- We need 20 a year of the rail that guides the right edge of sheet metal through a perforating die.
- Datum: x right from the middle of the hole pattern, y back from the die's centre line, z up from the die plate, whose rear edge is at y = 75.
- Sheet: 458 to 462 mm wide, up to 2 mm thick, fed front to back. Guide its edge from y = -56 to 100, adjustable from x = 228.7 to 231.7.
- Hand feeding lifts the sheet over pins 2 mm high. Its edge must not climb out of the guide.
- M6 threads lie below the die plate at x = 245.2, y = ±32.
- Two 15.97 mm guide pins pass up and down at x = 245, y = ±55.
- The stripper closes over the rail. Its pocket spans x = 224.7 to 260.7, starts at y = -70.5 and is open at the back. With no sheet in, its roof comes down to z = 7.5.
- Life: 1.5 million strokes of 27.7 mm feed, lightly oiled.

Over its life the rail sees 1.5 million × 27.7 mm, about 42 km of sheet edge. It is therefore 42CrMo4, milled, hardened to 45 HRC and ground on its faces and guiding edge.

It is 7 mm thick, which leaves 0.5 mm under the stripper when no sheet is in. A 3 mm lip keeps the sheet's edge in the channel. The 4.5 mm below the lip takes 2 mm of sheet lifted over a 2 mm pin, with 0.5 mm to spare. The guiding face flares by 3 mm over the last 12 mm at each end; at the front this keeps the sheet's corner from catching on entry.

Two slots let the rail move 1.5 mm either way on its M6 button screws. Their 3.3 mm heads sit in 3.5 mm recesses. On the top face they would reach 10.3 mm and strike the stripper, which comes down to 9.5 mm on 2 mm sheet.

The guide pins pass through 19.5 mm holes, which still clear them by about 0.25 mm at either end of the adjustment, 1.5 mm from its middle. The screws' play in the slots would let the rail go 0.3 mm further, but it touches the pins just before that. Set it by the sheet's edge, never against the ends of the slots; the widest sheet needs only about 1 mm.

CAD program (build123d, mm):

```python
"""Right stock guide.

Origin on the guiding face, at the die's centre line and on top of the die plate. With the rail in the middle of its
adjustment, x = 0 here is x = 230.2 in the brief. FIELD_X and PIN_XS are measured from the middle of the die set,
which lies 40 mm to the left of the middle of the hole pattern.
"""

from build123d import *

SHEET_W = 460
FIELD_X = 40  # middle of the punch field
PIN_D = 16
PIN_XS = (-365, 285)
PIN_Y = 55
GUIDE_W, GUIDE_T, GUIDE_FRONT, GUIDE_BACK = 28, 7, -68, 112
LIP_W, LIP_GAP, FLARE_W, FLARE_L = 3, 4.5, 3, 12
SHEET_PLAY, GUIDE_ADJUST = 0.4, 1.5  # each rail moves so far either way
GUIDE_SCREW_X = 15
GUIDE_SCREW_Y = 32
GUIDE_CBORE_W = 11.5
GUIDE_CBORE_DEPTH = 3.5
SMALL_CLEAR = 6.6


def pairs(xs, y):
    """Places on both sides of the centre line."""
    return [(x, side * y) for x in xs for side in (-1, 1)]


GUIDE_XS = {side: FIELD_X + side * (SHEET_W + SHEET_PLAY) / 2 for side in (-1, 1)}
GUIDE_PIN_HOLES, GUIDE_PIN_HOLE_D = pairs([PIN_XS[1] - GUIDE_XS[1]], PIN_Y), PIN_D + 2 * GUIDE_ADJUST + 0.5
ON_FLOOR = (Align.CENTER, Align.CENTER, Align.MIN)


def at(places, z):
    return Locations(*[(x, y, z) for x, y in places])


def plain_holes(places, z, d, depth=None):
    with at(places, z):
        Hole(d / 2, depth)


side = 1

with BuildPart() as guide:
    with Locations((side * (GUIDE_W - LIP_W) / 2, (GUIDE_FRONT + GUIDE_BACK) / 2)):
        Box(GUIDE_W + LIP_W, GUIDE_BACK - GUIDE_FRONT, GUIDE_T, align=ON_FLOOR)
    with BuildSketch():
        channel = [(-LIP_W, GUIDE_FRONT), (FLARE_W, GUIDE_FRONT), (0, GUIDE_FRONT + FLARE_L),
                   (0, GUIDE_BACK - FLARE_L), (FLARE_W, GUIDE_BACK), (-LIP_W, GUIDE_BACK)]
        Polygon(*[(side * x, y) for x, y in channel[::side]], align=None)
    extrude(amount=LIP_GAP, mode=Mode.SUBTRACT)
    for width, depth in ((SMALL_CLEAR, GUIDE_T), (GUIDE_CBORE_W, GUIDE_CBORE_DEPTH)):
        with BuildSketch(Plane.XY.offset(GUIDE_T)):
            with Locations(*pairs([side * GUIDE_SCREW_X], GUIDE_SCREW_Y)):
                SlotCenterToCenter(2 * GUIDE_ADJUST, width)
        extrude(amount=-depth, mode=Mode.SUBTRACT)
    if side > 0:
        plain_holes(GUIDE_PIN_HOLES, GUIDE_T, GUIDE_PIN_HOLE_D)

result = guide.part
```
